One of the two toothed discs that drive a link track, this is the one that takes the motor's torque. The datum is the shaft's axis.

- Track: 10 mm pitch, moving 130 mm per turn, so its pins lie on a 20.9 mm radius. The knuckles round the pins are 3.2 mm across.
- Each link has a window for a tooth: 5.1 mm along the track and 3.5 mm across it.
- Hub: a hexagon bar, 14 mm across flats.
- The second disc stands 25 mm away on three M3 standoffs, at 11 mm radius and 120 degrees apart. One standoff lies in line with a tooth, and a flat of the hub faces each.
- The teeth of both discs must line up after every repair.
- Track pull is up to 24 N and torque up to 0.49 N m.
- 4,000 a year, running dry indoors.

At 130 mm per turn and 10 mm pitch, the disc has 13 teeth. It is laser-cut from 2 mm 5052-H32; the sheet leaves 1.5 mm of side play in the 3.5 mm window, and 4,000 a year don't need a die.

The rim between the teeth has a 19.2 mm radius and passes 0.1 mm under the track's knuckles, so the links can settle on it. Teeth are 4 mm wide at the root and 1.8 mm at the tip, which stands at 23 mm. The taper lets them enter and leave the 5.1 mm window as links fold. If one tooth takes all 24 N at its very tip, its root sees 24 x 3.9 / (2 x 4² / 6) = 18 MPa.

A 14.3 mm hexagon slides over the hub and drives by shape. Its flats face the screw holes, which leaves 2.2 mm of metal there.

Thirteen teeth don't divide by three screws. A disc refitted one screw further round would be a third of a tooth out, so a 2 mm index hole marks the right position. It lies at 16.5 mm radius, in line with the tooth that is itself in line with a screw, so either face may point outward. At 120 degrees from that tooth it would fail when one disc is turned over: all the holes would still match, but the teeth would stand a third of a tooth, 3.3 mm, out. The second disc's designer is asked for the same 2 mm hole, at the same radius and in line with the same tooth. Three windows lighten the disc.

CAD program (CadQuery, mm):

```python
"""Inner sprocket disc."""

import math
import cadquery as cq

SHEET = 2
MOUNT_HOLE = 3.2  # for the standoffs' M3 screws
TEETH = 13
TIP_R, ROOT_R = 23, 19.2
TOOTH_ROOT, TOOTH_TIP = 4, 1.8
SPROCKET_SCREW_R = 11
FIN_R, FIN_FROM, FIN_TO, FIN_HEEL = 16.4, 22, 73, (10.5, 87)
INDEX_D, INDEX_R, INDEX_ANGLE = 2, 16.5, 0  # lines up the teeth of the two discs; in line with a tooth and a screw, so that either face may point outward
HUB_AF, HUB_PLAY = 14, 0.3  # the hexagon drives the inner disc
HUB_CLOCK = 30  # its flats face the sprocket's screws


def polar(radius, angle):
    return radius * math.cos(math.radians(angle)), radius * math.sin(math.radians(angle))


def swept_window(radius, start, end, heel, radii):
    """A wheel's window: an arc between two angles, closed over a heel nearer the hub."""
    corners = [polar(radius, start), polar(radius, end), polar(*heel)]
    window = (
        cq.Workplane("XY")
        .moveTo(*corners[0])
        .threePointArc(polar(radius, (start + end) / 2), corners[1])
        .lineTo(*corners[2])
        .close()
        .extrude(SHEET)
    )
    for corner, corner_r in zip(corners, radii):
        nearest = cq.selectors.NearestToPointSelector((*corner, SHEET / 2))
        window = window.edges("|Z").edges(nearest).fillet(corner_r)
    return window


def toothed_disc():
    """A toothed disc without its holes; one tooth lies on x."""
    pitch = 360 / TEETH
    foot_angle = math.degrees(math.asin(TOOTH_ROOT / 2 / ROOT_R))
    tip_angle = math.degrees(math.atan2(TOOTH_TIP / 2, TIP_R))
    corner_r = math.hypot(TIP_R, TOOTH_TIP / 2)

    outline = cq.Workplane("XY").moveTo(*polar(ROOT_R, -foot_angle))
    for i in range(TEETH):
        angle = i * pitch
        outline = (
            outline.lineTo(*polar(corner_r, angle - tip_angle))
            .lineTo(*polar(corner_r, angle + tip_angle))
            .lineTo(*polar(ROOT_R, angle + foot_angle))
            .threePointArc(polar(ROOT_R, angle + pitch / 2), polar(ROOT_R, angle + pitch - foot_angle))
        )

    def at_radius(radius):
        return lambda edge: math.isclose(math.hypot(edge.Center().x, edge.Center().y), radius, abs_tol=0.01)

    return (
        outline.close()
        .extrude(SHEET)
        .edges("|Z")
        .filter(at_radius(corner_r))
        .fillet(0.8)
        .edges("|Z")
        .filter(at_radius(ROOT_R))
        .fillet(1)
    )


disc = (
    toothed_disc()
    .polarArray(SPROCKET_SCREW_R, 0, 360, 3)
    .circle(MOUNT_HOLE / 2)
    .cutThruAll()
    .pushPoints([polar(INDEX_R, INDEX_ANGLE)])
    .circle(INDEX_D / 2)
    .cutThruAll()
)

window = swept_window(FIN_R, FIN_FROM, FIN_TO, FIN_HEEL, (0.8, 1, 0.8))
for angle in (0, 120, 240):
    disc = disc.cut(window.rotate((0, 0, 0), (0, 0, 1), angle))

hub_corner_r = (HUB_AF + HUB_PLAY) / 2 / math.cos(math.radians(30))
hub = (
    cq.Workplane("XY")
    .polyline([polar(hub_corner_r, HUB_CLOCK + 60 * i) for i in range(6)])
    .close()
    .extrude(SHEET)
)

result = disc.cut(hub)
```
